- Job: carry one corner of a 5 t press brake, let it be levelled, and tie it to the floor.
- Datum: the upright's outer face at floor level. The upright is a vertical steel plate, 45 mm thick.
- Anchor: an M16 stud in the floor, 30 mm out from that face, with a washer 44 mm across under its nut.
- Levelling: an M16 screw, also 30 mm out, 64 mm along the upright from the anchor. It presses on the floor and is locked by a nut on top.
- At the two front corners the anchor lies on one side of the levelling screw, at the rear corners on the other.
- Load: during levelling the machine may stand on two diagonal corners, 24.5 kN each.
- Indoors, on a workshop floor with scale and dust.
- Four per machine, 1200 a year.

A flat plate on the upright is enough, as the load acts only 30 mm out.

- **Size:** 125 mm along the upright, 55 out and 30 thick. With the machine on two feet, the root sees 24 500 × 30 / (125 × 30² / 6) = 39 N/mm², which plain S235 carries easily.
- **Weld:** the floor pushes the screw up, so the joint pulls open at its lower edge, where the foot is flush with the upright and takes no fillet. Fillets of 5 mm throat on top and ends alone would see about 230 N/mm², the yield point of S235. So there is a weld below too, and both 125 mm edges of the face on the upright have a bevel of 5 mm at 45° for it, as the plate is turned over at two corners. Filled with weld, they bring the stress down to 24 500 × 30 / (125 × (30³ − 20³) / (6 × 30)) = 56 N/mm².
- **Reach:** the 44 mm washer ends 8 mm short of the upright, which leaves room for the weld, and 3 mm inside the outer edge.
- **Holes:** 20 mm for the M16 anchor, so a stud may stand 2 mm off its place. The levelling screw has its thread in the plate itself, through the full 30 mm.
- **One shape for all corners:** both holes go straight through, so the plate is simply turned over where anchor and screw change places.

The blank is flame-cut, with 10 mm taken off its two outer corners, and then bevelled. A jig guides drill and tap, then it is tumbled, welded on and painted with the frame.

The part in build123d (millimetres):

```python
"""Foot. x = 0 is the upright's outer face; z = 0 is the middle of the plate's thickness, 15 above the floor."""

from build123d import *

FOOT_W = 55
FOOT_L = 125
FOOT_T = 30
FOOT_HOLE = 32
FOOT_HOLE_OUT = 30
FOOT_BEVEL = 5
CUT = Mode.SUBTRACT
WAY = {"x": (1, 0, 0), "y": (0, 1, 0), "z": (0, 0, 1), "-x": (-1, 0, 0), "-y": (0, -1, 0), "-z": (0, 0, -1)}
CENTRE = [(0, 0)]


def across(axis, where):
    return {"x": Plane.YZ.offset(where), "y": Plane.XZ.offset(-where), "z": Plane.XY.offset(where)}[axis]


def outline(corners):
    """A sketch through corners (u, v) or (u, v, radius)."""
    if sum(a[0] * b[1] - b[0] * a[1] for a, b in zip(corners, [*corners[1:], corners[0]])) < 0:
        corners = corners[::-1]
    with BuildSketch() as sketch:
        Polygon(*[c[:2] for c in corners], align=None)
        for u, v, radius in (c for c in corners if len(c) == 3 and c[2]):
            fillet(sketch.vertices().sort_by_distance((u, v, 0))[0], radius)
    return sketch.sketch


def prism(axis, section, start, end, mode=Mode.ADD):
    section = outline(section) if isinstance(section, list) else section
    extrude(across(axis, min(start, end)) * section, abs(end - start), dir=WAY[axis], mode=mode)


def boss(axis, d, start, end, places=CENTRE, mode=Mode.ADD):
    with BuildSketch() as rounds:
        with Locations(*places):
            Circle(d / 2)
    prism(axis, rounds.sketch, start, end, mode)


def bore(axis, d, start, end, places=CENTRE):
    boss(axis, d, start, end, places, CUT)


with BuildPart() as foot:
    prism("z", [(0, -FOOT_L / 2), (FOOT_W - 10, -FOOT_L / 2), (FOOT_W, 10 - FOOT_L / 2), (FOOT_W, FOOT_L / 2 - 10), (FOOT_W - 10, FOOT_L / 2), (0, FOOT_L / 2)], -FOOT_T / 2, FOOT_T / 2)
    bore("z", 20, -FOOT_T / 2, FOOT_T / 2, [(FOOT_HOLE_OUT, FOOT_HOLE)])  # anchor
    bore("z", 16, -FOOT_T / 2, FOOT_T / 2, [(FOOT_HOLE_OUT, -FOOT_HOLE)])  # M16 levelling screw
    chamfer(foot.edges().filter_by(Axis.Y).group_by(Axis.X)[0], FOOT_BEVEL)  # for the welds on the upright, above and below

result = foot.part
```
